This piece carries a welding robot's first reducer on its floor plate and takes in the cables. Datum: turning axis at the plate, z up, sizes in mm.

- Plate: four M16 on a 335 square; Ø12 dowels at (130, 170) and (-130, -170), the second a diamond pin with a Ø16 x 3 collar. Seat 412 wide.
- Reducer output: Ø180, face at z 190, twelve M12 on Ø142 from 15°, Ø8 dowel at (71, 0), grease outlet at (-71, 0). Its case, Ø199, turns above z 196, and the screw heads under its flange, on Ø233, turn above z 212.
- Cable tube on the axis, with a Ø54 collar.
- Turret: its Ø8 hole for a gauge pin stands over (42, 133) when the axis is at zero.
- Connector plate, 210 x 82: at x 200, z 44; M5 at (±92, ±34) and (0, ±34).
- Battery door, 102 x 152: at y 187, z 101; M5 at (±43, ±68) and (±43, 0).
- Ø28 stop pin at (0, 156), standing on z 210, loaded with 18.6 kN.
- Torque 2,900 N m, tilt 3,530 N m.
- IP54; 300 a year.

Torque, tilt and two closed side rooms call for one stiff hollow body. At 300 a year I sand cast it in grey iron, with a core for the inside, and mill only the working faces.

A flared bell with walls of about 12 mm spreads the load from the reducer to a 370 mm foot. Four ribs run toward the foot's corners, where the M16 screws sit. Across that diagonal the tilt pulls at most 3,530 / 0.474 = 7.4 kN on a screw.

The deck is 22 mm thick under the reducer's screws, which go in from below through the open bell. A 4 mm recess centres the output. Outside its lip the deck drops to z 192, 4 mm under the turning case. A Ø96 hole passes the cables.

The stop pin gets a bored seat 24 mm deep in its own boss, so the screw in it doesn't take the side load. O-ring grooves seal foot and deck, and both side openings end in milled gasket faces. Four Ø9 tooling holes pass through the deck outside its O-ring; push-in rubber plugs, with heads 1.5 mm high, must close them.

The model, in CadQuery:

```python
"""Base."""

import math
import cadquery as cq

STOCK = 3  # on machined faces of castings
DRAFT = 1.5
TOOLING = 9  # holes that hold the large castings on the machine
FIT = 0.03  # play of a pilot or dowel
OUTPUT_PIN_D, OUTPUT_PIN_L = 8, 20  # dowels that clock the links
ZERO_D = 8
PITCH = {5: 0.8, 10: 1.5, 12: 1.75}
CLEAR = {12: 13.5, 16: 18}
GLANDS = {1.5: (2, 1.2), 2.5: (3, 2), 4: (5, 3.2)}  # O-ring cord: width and depth of its groove, for a fifth of squeeze
J1_OUT, J1_FACE, J1_OUT_CIRCLE, J1_OUT_COUNT = 180, 58, 142, 12
BUFFER_D = 40
STOP_PIN_D = 28
STOP_PIN_IN = 24
PLUG = 10
PLUG_PITCH = 1
TAPER_PLUG_L = 8
EYE_COLLAR = 30  # DIN 580 lifting eyes, which come out once the robot stands
FOOT_W, FOOT_T, FOOT_R, FOOT_SQUARE = 370, 22, 17.5, 335
DOWELS = [(130, 170), (-130, -170)]
DOWEL_D = 12
DOWEL_OUT = 12
PIN_COLLAR_D, PIN_COLLAR_T = 16, 3  # of the diamond pin
FOOT_RING, DECK_RING = (320, 4), (164, 2.5)  # O-rings, bore and cord: on the plate, and under the J1 reducer
EARTH_X, EARTH_Z = 186, 29  # earth boss behind the connectors, kept bare of paint
BASE_H, BASE_WALL, COLLAR_R, COLLAR_Z, COLLAR_BORE = 210, 11, 120.5, 186, 113
FLARE = [(161, FOOT_T - 2), (137, 65), (126, 125), (124, COLLAR_Z - 4)]  # radius, height
RIB_T, RIB_OUT, RIB_UP = 16, 208, 135
DECK_UNDER, DECK_HOLE = 168, 96
DECK_STEP, DECK_LIP = 2, (3.5, 5)  # the deck steps down outside the lip of the reducer's seat (top, root), so that the case turns clear of the blind plugs
DRAIN_D, DRAIN_X, DRAIN_Z, DRAIN_RING = 6, -120, 178, (8, 1.5)  # J1's grease leaves by the reducer's output and the deck
BOX_X, BOX_W, BOX_H, BOX_MOUTH = 200, 216, 88, (172, 50)
PANEL_SCREWS = (184, 68)
FOOT_EYES = [(-95, 164), (95, -164)]
FOOT_EYE_Z = 24
BAY_Y = 187
BAY_W = 112
BAY_H = 204
BAY_Z = 101
BAY_MOUTH = (70, 120)
DOOR_SCREWS = (86, 136)
J1_STOP_R, J1_STOP_Z, J1_ZERO = 156, 210, (42, 133)
TURRET_Z = 248
RECESS = 4  # depth of the reducers' pilots
J1_FACE_Z = TURRET_Z - J1_FACE
DECK_Z = J1_FACE_Z + RECESS
SLOPE = math.tan(math.radians(DRAFT))


def polar(r, degrees):
    return r * math.cos(math.radians(degrees)), r * math.sin(math.radians(degrees))


def circle_of(d, count, start=0):
    return [polar(d / 2, start + 360 * k / count) for k in range(count)]


def corners(w, h=None):
    return [(u * w / 2, v * (h or w) / 2) for u, v in ((1, 1), (-1, 1), (-1, -1), (1, -1))]


def level(z):
    return cq.Plane((0, 0, z), (1, 0, 0), (0, 0, 1))


def drafted(x, y, w, h, r, up, edge):
    """A block that stands on the casting's floor, with draft, and with its top edges rounded."""
    inset = up * SLOPE
    low = cq.Sketch().rect(w, h).vertices().fillet(r)
    high = cq.Sketch().rect(w - 2 * inset, h - 2 * inset).vertices().fillet(r - inset)
    return (
        cq.Workplane("XY", origin=(x, y, -STOCK))
        .placeSketch(low, high.moved(cq.Location(cq.Vector(0, 0, up))))
        .loft(ruled=True)
        .faces(">Z").edges().fillet(edge)
    )


def peg(x, y, z, r, up, edge):
    """A round cast boss, widest at the parting plane."""
    cone = cq.Solid.makeCone(r, r - up * SLOPE, up, cq.Vector(x, y, z))
    return cq.Workplane(obj=cone).faces(">Z").edges().fillet(edge)


def turned(points):
    """The solid of a half section (radius, height) about Z."""
    return cq.Workplane("XZ").polyline(points).close().revolve(360, (0, 0, 0), (0, 1, 0))


def seat(d, depth, lead=0.5):
    """A round seat with a chamfered mouth at z = 0."""
    r = d / 2
    return turned([(0, -depth), (r, -depth), (r, -lead), (r + lead, 0), (r + lead, 0.5), (0, 0.5)])


def drilled(plane, points, d, depth, over=0, first=None):
    """Holes with a drill's point; first: diameter and full depth of the drill that goes first."""
    pilot, deep = first or (d, depth)
    step = [(pilot / 2, -depth), (d / 2, -depth)] if first else []
    top = over + 0.5
    tool = turned([(0, -deep - 0.3 * pilot), (pilot / 2, -deep), *step, (d / 2, top), (0, top)]).val()
    return cq.Workplane(plane).pushPoints(points).eachpoint(lambda loc: tool.moved(loc), True)


def tapped(plane, points, m, depth, over=0, pitch=0):
    pitch = pitch or PITCH[m]
    return drilled(plane, points, m, depth, over, (round((m - pitch) * 10 + 0.01) / 10, depth + 2.5 * pitch))


def reamed(plane, points, d, depth, over=0):
    return drilled(plane, points, d, depth, over, (round(d, 1) - 0.15, depth + 0.5))


def spotted(z, points, d, height):
    """Flat-ended cuts from this level."""
    return cq.Workplane("XY", origin=(0, 0, z)).pushPoints(points).circle(d / 2).extrude(height)


def ring_groove(z, bore, cord):
    """An O-ring groove that stands on this level."""
    w, depth = GLANDS[cord]
    middle = bore + cord
    return cq.Workplane("XY", origin=(0, 0, z)).circle((middle + w) / 2).circle((middle - w) / 2).extrude(depth)


PANEL_POINTS = corners(*PANEL_SCREWS) + [(0, PANEL_SCREWS[1] / 2), (0, -PANEL_SCREWS[1] / 2)]
DOOR_POINTS = corners(*DOOR_SCREWS) + [(DOOR_SCREWS[0] / 2, 0), (-DOOR_SCREWS[0] / 2, 0)]
J1_OUT_POINTS = circle_of(J1_OUT_CIRCLE, J1_OUT_COUNT, 180 / J1_OUT_COUNT)
BASE_TOOLING = circle_of(J1_OUT + 26, 4, 45)
BOX_FACE = cq.Plane((BOX_X, 0, BOX_H / 2), (0, 1, 0), (1, 0, 0))
BAY_FACE = cq.Plane((0, BAY_Y, BAY_Z), (-1, 0, 0), (0, 1, 0))
EARTH_SEAT = cq.Plane((EARTH_X, 0, EARTH_Z), (0, 1, 0), (1, 0, 0))
DRAIN_SEAT = cq.Plane((DRAIN_X, 0, DRAIN_Z), (0, -1, 0), (-1, 0, 0))
UNDERSIDE = cq.Plane((0, 0, 0), (1, 0, 0), (0, 0, -1))

# skin of the casting
body = (
    cq.Workplane("XZ")
    .moveTo(*FLARE[0])
    .spline(FLARE[1:], includeCurrent=True)
    .lineTo(COLLAR_R + 1.2, COLLAR_Z)
    .lineTo(COLLAR_R, BASE_H + STOCK)
    .lineTo(0, BASE_H + STOCK)
    .lineTo(0, FLARE[0][1])
    .close()
    .revolve(360, (0, 0, 0), (0, 1, 0))
)
body = body.union(drafted(0, 0, FOOT_W + 1, FOOT_W + 1, FOOT_R, FOOT_T + STOCK, 2))

rib = (
    cq.Workplane("XZ")
    .polyline([(COLLAR_R - 10, FOOT_T - 4), (RIB_OUT + 4, FOOT_T - 4), (COLLAR_R + 42, FOOT_T + 34), (COLLAR_R - 10, RIB_UP + 22)])
    .close()
    .extrude(RIB_T, both=True)
    .edges(cq.selectors.NearestToPointSelector((COLLAR_R + 42, 0, FOOT_T + 34)))
    .fillet(90)
)
section_of_rib = (
    cq.Workplane("YZ")
    .polyline([(-RIB_T / 2 - 2, 0), (RIB_T / 2 + 2, 0), (RIB_T / 2 - 3, RIB_UP + 30), (3 - RIB_T / 2, RIB_UP + 30)])
    .close()
    .extrude(2 * RIB_OUT)
)
gusset = rib.intersect(section_of_rib)
for turn in (45, 135, 225, 315):
    body = body.union(gusset.rotate((0, 0, 0), (0, 0, 1), turn))

box_end, bay_end = BOX_X + STOCK + 7, BAY_Y + STOCK + 7
body = body.union(drafted(box_end / 2 + 20, 0, box_end - 40, BOX_W + 4, 6, BOX_H + STOCK, 4))
body = body.union(drafted(0, bay_end / 2 + 30, BAY_W + 8, bay_end - 60, 12, BAY_H + 2 + STOCK, 5))
body = body.union(peg(0, J1_STOP_R, BAY_H - 6, BUFFER_D / 2 + 8, J1_STOP_Z - BAY_H + 6 + 2, 2))
for x, y in FOOT_EYES:
    body = body.union(peg(x, y, FOOT_T - 4, EYE_COLLAR / 2 + 2, FOOT_EYE_Z + STOCK - FOOT_T + 4, 2))

# mounting face, connector face and door face
body = body.intersect(
    cq.Workplane("XY", origin=(-200, -200, 0)).box(BOX_X + 200, BAY_Y + 200, BASE_H + 10, centered=False)
)

# cores: radius, height[, corner radius]
bell = [(r - BASE_WALL - 1, z, 60) for r, z in FLARE[1:3]]
lip = [(J1_OUT / 2 + wide, z, 2) for wide, z in zip(DECK_LIP, (DECK_Z, DECK_Z - DECK_STEP))]
core_points = [
    (0, -STOCK - 30), (146, -STOCK - 30), (148, -STOCK), (147, FOOT_T - 4, 20),
    *bell,
    (COLLAR_BORE - 1, DECK_UNDER - 2, 10), (DECK_HOLE / 2, DECK_UNDER - 2, 3), (DECK_HOLE / 2, DECK_Z, 3),
    *lip,
    (COLLAR_BORE - 0.5, DECK_Z - DECK_STEP, 2.5), (COLLAR_BORE + 0.5, BASE_H + STOCK),
    (COLLAR_BORE - 2, BASE_H + STOCK + 30), (0, BASE_H + STOCK + 30),
]
core_section = cq.Wire.makePolygon([cq.Vector(p[0], p[1], 0) for p in core_points], close=True)
for u, v, r in (p for p in core_points if len(p) > 2):
    corner = min(core_section.Vertices(), key=lambda vertex: math.hypot(vertex.X - u, vertex.Y - v))
    core_section = core_section.fillet2D(r, [corner])
core = (
    cq.Workplane("XY")
    .add(core_section)
    .toPending()
    .revolve(360, (0, 0, 0), (0, 1, 0))
    .rotate((0, 0, 0), (1, 0, 0), 90)
)
body = body.cut(core)

earth_boss = (
    cq.Workplane("YZ", origin=(EARTH_X - 26, 0, EARTH_Z - 6))
    .rect(20, 26).extrude(26)
    .edges("|X").fillet(8)
)
box_mouth = (
    cq.Workplane("YZ", origin=(60, 0, BOX_H / 2))
    .rect(*BOX_MOUTH).extrude(BOX_X - 60 + 5)
    .edges("|X").fillet(8)
    .cut(earth_boss)
)
bay_mouth = (
    cq.Workplane("XZ", origin=(0, 60, BAY_Z))
    .rect(*BAY_MOUTH).extrude(-(BAY_Y - 60 + 5))
    .edges("|Y").fillet(6)
)
body = body.cut(box_mouth).cut(bay_mouth)

cuts = [
    # tooling holes
    drilled(level(DECK_Z), BASE_TOOLING, TOOLING, DECK_Z - DECK_UNDER + 8),
    # earth thread
    tapped(EARTH_SEAT, [(0, 0)], 5, 12),
    # lifting threads, and seats of the lifting eyes
    tapped(level(FOOT_EYE_Z), FOOT_EYES, 12, FOOT_EYE_Z + STOCK + 4, STOCK),
    spotted(FOOT_EYE_Z, FOOT_EYES, EYE_COLLAR + 6, STOCK + 0.5),
    # drain thread and passage
    tapped(DRAIN_SEAT, [(0, 0)], PLUG, TAPER_PLUG_L + 2, 5, PLUG_PITCH),
    drilled(DRAIN_SEAT, [(0, 0)], DRAIN_D + 1, -J1_OUT_CIRCLE / 2 - DRAIN_X + DRAIN_D, 5),
    # seats of the reducer screws
    spotted(DECK_UNDER, J1_OUT_POINTS, 20, -2.5),
    # dowel holes and collar recess
    reamed(UNDERSIDE, [(x, -y) for x, y in DOWELS], DOWEL_D + FIT, DOWEL_OUT + 0.5),
    spotted(0, [DOWELS[1]], PIN_COLLAR_D + 1, PIN_COLLAR_T + 0.5),
    ring_groove(0, *FOOT_RING),
    # foot holes and seats of the foot screws
    drilled(UNDERSIDE, corners(FOOT_SQUARE), CLEAR[16], FOOT_T + 3),
    spotted(FOOT_T - 2, corners(FOOT_SQUARE), 28, 2.5),
    # rim
    spotted(BASE_H, [(0, 0)], 2 * COLLAR_R + 8, STOCK + 0.5),
    # reducer seat
    seat(J1_OUT, RECESS).translate((0, 0, DECK_Z)),
    ring_groove(J1_FACE_Z - GLANDS[DECK_RING[1]][1], *DECK_RING),
    # reducer screw holes
    drilled(level(J1_FACE_Z), J1_OUT_POINTS, CLEAR[12], J1_FACE_Z - DECK_UNDER + 1),
    # drain and its O-ring seat
    spotted(J1_FACE_Z + 0.5, [(-J1_OUT_CIRCLE / 2, 0)], DRAIN_RING[0] + 2 * DRAIN_RING[1], -GLANDS[DRAIN_RING[1]][1] - 0.5),
    drilled(level(J1_FACE_Z), [(-J1_OUT_CIRCLE / 2, 0)], DRAIN_D, J1_FACE_Z - DRAIN_Z),
    # takes half of a dowel, pressed in
    reamed(level(J1_FACE_Z), [(J1_OUT_CIRCLE / 2, 0)], OUTPUT_PIN_D, OUTPUT_PIN_L / 2),
    # zero hole
    reamed(level(BAY_H), [J1_ZERO], ZERO_D, 12, 2),
    # the seat of a stop pin, and the room for its buffer
    spotted(J1_STOP_Z, [(0, J1_STOP_R)], BUFFER_D + 4, STOCK + 0.5),
    seat(STOP_PIN_D, STOP_PIN_IN).translate((0, J1_STOP_R, J1_STOP_Z)),
    tapped(level(J1_STOP_Z - STOP_PIN_IN), [(0, J1_STOP_R)], 10, 16, STOP_PIN_IN),
    # panel threads and door threads
    tapped(BOX_FACE, PANEL_POINTS, 5, 11),
    tapped(BAY_FACE, DOOR_POINTS, 5, 10),
]
for cut in cuts:
    body = body.cut(cut)

result = body
```
